In a robot joint's brake, a slipping wheel is squeezed between two friction linings, and each lining needs a backing that turns with the motor shaft. The shaft is 17 mm across with two flats 16 mm apart; the lining, 24 mm inside, 32 mm outside and 0.5 mm thick, is glued to the backing's face. A wave spring or a circlip presses the other side with 100 N at about 10 mm radius, and each lining passes up to 0.63 N m. The backing must slide along the shaft as the linings wear. Each lining and its backing have 1.8 mm of length together, in dry air, and 2,400 are needed a year.

The backing has to stay flat under a load that enters at 10 mm radius and leaves through the lining at 14 mm. That twists the ring's section with 100 N × 4 mm / 2π = 64 N mm, which makes only about 70 MPa at the bore of a 1 mm disc. With its lining it takes 1.5 mm of the length.

The torque goes in through two flats. Their play lets them bear near their ends, with roughly 120 N on each side of a 1 mm edge. That would dent soft sheet, so the disc is spring steel, cut by laser with no further shaping.

The outside matches the lining at 32 mm. The bore is 17.2 mm with flats 16.2 mm apart: 0.1 mm of play a side takes up the cut's tolerance and lets the disc slide.

The part in FreeCAD (millimetres):

```python
"""Large clutch disc."""

import FreeCAD as App
import Part
from FreeCAD import Vector

SHAFT_FLAT = 0.5  # one clocks the wave generator, and two key the clutch discs
CLUTCH_DISC = 1
CUT_PLAY = 0.1


class Spindle:
    """The standard parts on a rotor shaft."""

    def __init__(self, end, lining):
        self.end = end  # seats of wave generator and star wheel
        self.lining = lining  # bore, outside


HEAVY = Spindle(17, (24, 32))


def keyed_bore(k):
    """Its radius, and the distance of its two flats from the axis."""
    return k.end / 2 + CUT_PLAY, k.end / 2 - SHAFT_FLAT + CUT_PLAY


k = HEAVY

r, flat = keyed_bore(k)
disc = Part.makeCylinder(k.lining[1] / 2, CLUTCH_DISC)
bore = Part.makeCylinder(r, CLUTCH_DISC)
bore = bore.common(Part.makeBox(2 * flat, 3 * r, CLUTCH_DISC, Vector(-flat, -1.5 * r, 0)))

result = disc.cut(bore)
Part.show(result)
```
